Body of the carriage that carries a crane game's hoist; 300 a year, indoors.

Datum: midway between two 9.5 mm rods along y, at x ±37, z 0. Two 6.35 mm axles along x, at y ±33, z 14.8, run in bushes with 8 mm shanks. Wheels leave x −30 to 30 free.

Two gearmotors sit behind x −3, shafts forward. Travel: y 33, z −18.2, three M3 on a 31 mm circle centred 7 mm lower. Hoist: y −35.5, z −58, M3 at y −44.5 and −26.5, z −67 and −34.

The cord pulls 33 N at most. It passes a sprung lever pivoted at y −45, z −24 and a pulley at y −1, z 6, then drops at x 11, y 7 through an 8 mm bush at z −76.

Travel ends on hard stops at y ±61.5. Covers screw on at y ±55, x −8.5, z −58 and −14. Switches and plugs need places too.

Everything has to line up with the axles and the cord, so I put it all on one folded sheet: 1.52 mm DC01, laser-cut and zinc plated. The holes then share one cutting program.

A tall face at x −3 carries both motors behind and the cord's pulleys in front. At the top it folds back and down into a short leg, so each axle has two bushes, 27 mm apart over the outer faces. Folding would spoil their alignment, so these seats are reamed afterwards. At the bottom a shelf folds forward to x 26 and holds the cord's bush.

Side flanges at y ±55 stiffen the face and take pressed-in nuts for the covers. Two 16 mm wide tabs on the top web reach y ±61.5 and meet the stops, so the covers never do. The lever, pulley, cord pins and stops stand on standoffs pressed into 4.2 mm holes.

The part in CadQuery (millimetres):

```python
"""Trolley frame."""

from math import cos, hypot, radians, sin
import cadquery as cq

GA16 = 1.52
BEND_R = 1.5
FOLD = BEND_R + GA16  # what a bend takes of a face
CLEAR_M2 = 2.4
CLEAR_M3 = 3.4
STANDOFF_D = 4.2
CLINCH_M3_D = 4.2
PLAY = 0.2
ROD_D = 9.525
ROD_X = 37
WHEEL_W = 14
TYRE_BORE = 15
TYRE_CORD = 2.5
TYRE_R = TYRE_BORE / 2 + TYRE_CORD
RIDE = ROD_D / 2 + TYRE_R  # from a rod's centre up to the axle
BUSH_D = 8
BUSH_L = 3.5
BUSH_FLANGE = 1
MODULE = 1
GEAR_Z = 34
PINION_Z = 32
CENTRES = MODULE * (GEAR_Z + PINION_Z) / 2
MOTOR_SHAFT_D = 6
MOTOR_OFFSET = 7
MOTOR_BOSS = 12
MOTOR_HOLES = [(15.5 * cos(radians(a)) - MOTOR_OFFSET, 15.5 * sin(radians(a))) for a in (90, 210, 330)]
SWITCH_PITCH = 9.5
SWITCH_REACH = 12.5
SWITCH_PRESS = 3  # its leaf trips 1 to 2.5 in; every motion meets a hard stop at this travel
FACE_REAR, FRAME_Y, FRAME_Z, FRAME_LEG = -3, 55, (-76, 26.5), 5
FACE = FACE_REAR + GA16
BUMPER_Y = 61.5  # the frame's tabs meet the end plates
LEG_REAR = -(ROD_X - WHEEL_W / 2 - PLAY - BUSH_FLANGE)
AXLE_Y = 33
HOOD_X = (-53, 29)
HOOD_SCREWS = [(-8.5, -58), (-8.5, -14)]
CORD_X = 11
PULLEY_R = 8
DRUM = (-35.5, -58)
DRUM_FLANGE_D = 30
WORM_HOLES = [(x, y) for x in (-9, 24) for y in (-9, 9)]  # worm gearmotor
PULLEY_D = 19
LEVER_PIVOT = (-45, -24)
LEVER_ARM = 28
LEVER_TAIL = 15
LEVER_HALF = 3.5
LEVER_BOSS = 5.5
LEVER_PULLEY = (LEVER_PIVOT[0] + LEVER_ARM, LEVER_PIVOT[1])
LEVER_STOP = (-32, LEVER_PIVOT[1] + LEVER_HALF + STANDOFF_D / 2)
SPRING_POST = (LEVER_PULLEY[0], LEVER_PIVOT[1] + LEVER_TAIL)
TOP_PULLEY = (LEVER_PULLEY[0] + 2 * PULLEY_R, 6)
CORD_Y = TOP_PULLEY[0] + PULLEY_R
CORD_PIN_GAP = 0.6
GUIDE_HEAD = 1.5
GUIDE_Z = FRAME_Z[0] + BUSH_L  # the head rests on the bush
LEAF_GAP = 0.5  # from the lever and the guide to their switches
GUIDE_LIFT = LEAF_GAP + SWITCH_PRESS
GUIDE_STOP = (3, GUIDE_Z + GUIDE_HEAD + GUIDE_LIFT + 2.75)  # the head of an M3 screw
DOWN_SWITCH, UP_SWITCH = (-8, LEVER_PIVOT[1] - LEVER_BOSS - LEAF_GAP - SWITCH_REACH), (16, GUIDE_Z + GUIDE_HEAD + LEAF_GAP + SWITCH_REACH)
END_SWITCH = (-16, BUMPER_Y + SWITCH_PRESS - SWITCH_REACH)
HOLDER_AT = (-2.5, -9)
LEAD_WAY, LEAD_HOLE = (-6, -62), 7.5


def at(spots):
    """A test for edges along y that pass through spots (x, z)."""
    return lambda e: any(hypot(e.Center().x - x, e.Center().z - z) < 0.01 for x, z in spots)


def pair(centre, pitch):
    return [(centre[0] + s * pitch / 2, centre[1]) for s in (-1, 1)]


def polar(r, angle, centre=(0, 0)):
    return centre[0] + r * cos(radians(angle)), centre[1] + r * sin(radians(angle))


TROLLEY_PINION = (AXLE_Y, RIDE - CENTRES)
TROLLEY_MOTOR_HOLES = [(TROLLEY_PINION[0] - y, TROLLEY_PINION[1] + x) for x, y in MOTOR_HOLES]
WINCH_HOLES = [(DRUM[0] - y, DRUM[1] + x) for x, y in WORM_HOLES]
FACE_SWITCH_HOLES = pair(DOWN_SWITCH, SWITCH_PITCH) + pair(UP_SWITCH, SWITCH_PITCH)
END_SWITCH_HOLES = [p for s in (-1, 1) for p in pair((END_SWITCH[0], s * END_SWITCH[1]), SWITCH_PITCH)]
CORD_PIN_R = PULLEY_D / 2 + CORD_PIN_GAP + STANDOFF_D / 2
CORD_PINS = [polar(CORD_PIN_R, 90, TOP_PULLEY), polar(CORD_PIN_R, 165, (-AXLE_Y, RIDE)), polar(CORD_PIN_R + (DRUM_FLANGE_D - PULLEY_D) / 2, 0, DRUM)]

(z0, z1), y = FRAME_Z, FRAME_Y

# Rear leg, top, face and bottom flange
inner_bends = [(LEG_REAR + GA16, z1 - GA16), (FACE_REAR, z1 - GA16), (FACE, z0 + GA16)]
outer_bends = [(LEG_REAR, z1), (FACE, z1), (FACE_REAR, z0)]
sheet = (
    cq.Workplane("XZ")
    .polyline([
        (LEG_REAR + GA16, FRAME_LEG),
        (LEG_REAR + GA16, z1 - GA16),
        (FACE_REAR, z1 - GA16),
        (FACE_REAR, z0),
        (HOOD_X[1] - 3, z0),
        (HOOD_X[1] - 3, z0 + GA16),
        (FACE, z0 + GA16),
        (FACE, z1),
        (LEG_REAR, z1),
        (LEG_REAR, FRAME_LEG),
    ])
    .close()
    .extrude(y - FOLD, both=True)
    .edges("|Y").filter(at(inner_bends)).fillet(BEND_R)
    .edges("|Y").filter(at(outer_bends)).fillet(FOLD)
)

# Side flanges
sides = (
    cq.Workplane("XY", origin=(0, 0, z0 + 8))
    .polyline([
        (-20, -y),
        (FACE, -y),
        (FACE, y),
        (-20, y),
        (-20, y - GA16),
        (FACE_REAR, y - GA16),
        (FACE_REAR, GA16 - y),
        (-20, GA16 - y),
    ])
    .close()
    .extrude(-8 - (z0 + 8))
    .edges("|Z").filter(lambda e: abs(e.Center().x - FACE_REAR) < 0.01).fillet(BEND_R)
    .edges("|Z").filter(lambda e: abs(e.Center().x - FACE) < 0.01).fillet(FOLD)
)

# Bumper tabs
tabs = (
    cq.Workplane("XY", origin=(END_SWITCH[0], 0, z1 - GA16))
    .rect(16, 2 * BUMPER_Y)
    .extrude(GA16)
    .edges("|Z").fillet(1)
)

part = sheet.union(sides).union(tabs)

# Axle bushes, through the face and the rear leg
part = (
    part.copyWorkplane(cq.Workplane("YZ", origin=(LEG_REAR, 0, 0)))
    .pushPoints(pair((0, RIDE), 2 * AXLE_Y)).circle(BUSH_D / 2).cutBlind(FACE - LEG_REAR)
)

# Holes in the face
part = (
    part.copyWorkplane(cq.Workplane("YZ", origin=(FACE_REAR, 0, 0)))
    .pushPoints([TROLLEY_PINION]).circle((MOTOR_BOSS + PLAY) / 2).cutBlind(GA16)
    .pushPoints([DRUM]).circle((MOTOR_SHAFT_D + 3) / 2).cutBlind(GA16)
    .pushPoints([LEAD_WAY]).circle(LEAD_HOLE / 2).cutBlind(GA16)
    .pushPoints(TROLLEY_MOTOR_HOLES + WINCH_HOLES + [HOLDER_AT]).circle(CLEAR_M3 / 2).cutBlind(GA16)
    .pushPoints([LEVER_PIVOT, LEVER_STOP, SPRING_POST, TOP_PULLEY, GUIDE_STOP, *CORD_PINS]).circle(STANDOFF_D / 2).cutBlind(GA16)
    .pushPoints(FACE_SWITCH_HOLES).circle(CLEAR_M2 / 2).cutBlind(GA16)
)

# Hood screws in the side flanges
part = (
    part.copyWorkplane(cq.Workplane("XZ"))
    .pushPoints(HOOD_SCREWS).circle(CLINCH_M3_D / 2).cutBlind(y, both=True)
)

# Holes in the top
part = (
    part.copyWorkplane(cq.Workplane("XY", origin=(0, 0, z1 - GA16)))
    .pushPoints(END_SWITCH_HOLES).circle(CLEAR_M2 / 2).cutBlind(GA16)
    .pushPoints([(END_SWITCH[0], 0)]).circle(LEAD_HOLE / 2).cutBlind(GA16)
)

# Cord guide's bush in the bottom flange
part = (
    part.copyWorkplane(cq.Workplane("XY", origin=(0, 0, z0)))
    .pushPoints([(CORD_X, CORD_Y)]).circle(BUSH_D / 2).cutBlind(GA16)
)

result = part
```
